A motor's front roller bearing is packed with 6 ml of grease, which must not creep out onto the windings next to it. This part closes the bearing's room on that side. The bearing sits in a 47 mm bore in a cast-iron hub; a circlip takes up the first 2 mm beyond the bearing, and the bore ends 4 mm after that. Through it runs a 26 mm steel shaft at 3,380 rpm, which also slides 2 mm along its axis. The hub sees -15 °C at cold starts and gets warm in use. 1,500 are wanted per year.

Grease stays put if the way out is narrow, so nothing has to touch the shaft. A rubbing lip would cost torque and wear on a shaft that also slides. I make a plain ring with a bore of 26.8 mm, which leaves a gap of 0.4 mm all round, 3.4 mm long between the chamfers.

The outside is 47.05 mm, pressed into the hub's bore with 0.05 mm of grip, so it needs no screw or groove. Aluminium shrinks more than iron in the cold: from 20 to -15 °C it loses about 12e-6 x 35 x 47 = 0.02 mm, and 0.03 is left. When the motor warms up, the grip grows.

It is turned from thick tube and parted off at 4 mm, flush with the hub's end. A chamfer of 0.3 mm on every edge starts it in the bore, whichever way round it goes.

The part in OpenSCAD (millimetres):

```openscad
// Grease cap. Pressed into the flange's hub, it shuts the front bearing's grease room with a gap seal on the shaft

$fn = 96;

SHRINK = 0.05;
NU204 = [20, 47, 14];
ROTOR_BODY_D = 26;
GREASE_CAP = [ROTOR_BODY_D + 0.8, NU204[1] + SHRINK, 4, 0.3];

module ring(bore, outside, length, edge) {
    rotate_extrude()
        polygon([
            [bore / 2 + edge, 0],
            [outside / 2 - edge, 0],
            [outside / 2, edge],
            [outside / 2, length - edge],
            [outside / 2 - edge, length],
            [bore / 2 + edge, length],
            [bore / 2, length - edge],
            [bore / 2, edge]
        ]);
}

ring(GREASE_CAP[0], GREASE_CAP[1], GREASE_CAP[2], GREASE_CAP[3]);
```
